Three equal links side by side join the two halves of a pair of hinged handcuffs. Each turns on a 4 mm hardened dowel at either end.

With the pair open and flat, the dowel axes lie 16 mm apart. Take the midpoint between them as datum. Each cuff is 8.4 mm thick, centred on the dowels, and has a slot 4.2 mm wide for the link, open toward the datum and ending 14.7 mm from it. Each cuff must swing a quarter turn up or down on the link. Lying flat, the link mustn't stand out of the cuff's faces.

The pair is pulled with 2,200 N. Because of play, assume that one link may take it all. The links also resist twisting of one cuff against the other, by bearing on the slot walls. Hands touch them, in all weathers. 150,000 a year.

A flat bar standing on edge suits the narrow slot. At 3.5 mm thick it has 0.35 mm to each slot wall: free to swing, yet quickly caught when the cuffs are twisted.

Its height of 7.6 mm stays inside the 8.4 mm cuff. The ends are full half rounds about the dowels, reaching 11.8 mm from the datum, so they turn clear of the slot's end. Holes of 4.2 mm run freely on the dowels. Beside a hole the section is (7.6 − 4.2) × 3.5 = 11.9 mm², and the whole pull gives 2,200 / 11.9 = 185 MPa, low for hardened C45. The hardness also resists wear from the dowels.

The outline is blanked and its edges tumbled to a 0.4 mm radius for the hands. The holes are drilled, because only 1.7 mm of metal is left beside them, half the thickness, and piercing would bulge it. Black oxide comes last.

The model, in OpenSCAD:

```openscad
// Link.

$fn = 96;

TUMBLE_R = 0.4;
PLAY = 0.2;
LINK_T = 3.5;
LINK_H = 7.6;
HINGE_Y = 8;
HINGE_PIN_D = 4;

eps = 0.01;

// Round end of the link, with tumbled edges.
module link_end() {
    rotate_extrude()
        intersection() {
            offset(r = TUMBLE_R)
                offset(delta = -TUMBLE_R)
                    square([LINK_H, LINK_T], center = true);
            translate([0, -LINK_T / 2])
                square([LINK_H / 2, LINK_T]);
        }
}

// The outer edges of both faces are rounded before the pin holes are cut.
module link() {
    difference() {
        hull()
            for (x = [-HINGE_Y, HINGE_Y])
                translate([x, 0, 0])
                    link_end();

        for (x = [-HINGE_Y, HINGE_Y])
            translate([x, 0, 0])
                cylinder(d = HINGE_PIN_D + PLAY, h = LINK_T + 2 * eps, center = true);
    }
}

link();
```
